A light extension spring pulls a breaker's latch into place. Each end loop, of 1.6 mm wire, hooks over a post, with the loop's middle 16.5 mm above the face that the post stands on. One post stands on a 6 mm fixed plate and the other on the 8 mm latch; both have a reamed 10 mm hole. The pull is about 45 N. The latch's face stands 12.4 mm in front of the plate's, so the spring leans 8.4° from square to the posts: toward the tip of the fixed one and toward the foot of the latch's. It swings round the latch's post by some 13° as the latch moves. The loop must not slide along or off. Both places take the same post, which makes 600 a year. The mechanism is greased and indoors.

At 45 N strength is not the question; holding the loop at its height is. The post has a neck 6 mm in diameter and 4 mm long, centred 16.5 mm above the face, between 8 mm lands. The 1.6 mm wire can settle and swing there but cannot climb out. The spring's lean pushes it along the post with 45 × sin 8.4° = 7 N, so it settles 1.2 mm off the neck's middle, against a land. That land stands 1 mm proud of the neck, more than half the wire, and holds it there.

The foot is 10.04 mm, pressed into the 10 mm hole. It is 6 mm long, so it fills the plate and stays 2 mm inside the latch's far face. A 12 mm collar, 3 mm high, stops it at the right depth.

Bending where the 8 mm stem leaves the collar is greatest on the fixed post, where the loop settles toward the tip: 45 × 14.7 / 50 = 13 MPa. Free-cutting steel is ample for that and turns quickly from bar in one set-up. Zinc plating finishes it.

The model, in OpenSCAD:

```openscad
// Spring post.

$fn = 96;

MEDIUM = 6;
HOOK_OFFSET = 16.5;

base_d = 10.04;
flange_d = 12;
flange_h = 3;
post_d = 8;
post_h = HOOK_OFFSET - 5;
groove_d = 6;
groove_h = 4;
head_h = 3;
chamfer = 0.5;

groove_z = flange_h + post_h;
head_z = groove_z + groove_h;
top_z = head_z + head_h;

module post() {
    rotate_extrude()
        polygon([
            [0, -MEDIUM],
            [base_d / 2 - chamfer, -MEDIUM],
            [base_d / 2, -MEDIUM + chamfer],
            [base_d / 2, 0],
            [flange_d / 2, 0],
            [flange_d / 2, flange_h],
            [post_d / 2, flange_h],
            [post_d / 2, groove_z],
            [groove_d / 2, groove_z],
            [groove_d / 2, head_z],
            [post_d / 2, head_z],
            [post_d / 2, top_z - chamfer],
            [post_d / 2 - chamfer, top_z],
            [0, top_z]
        ]);
}

post();
```
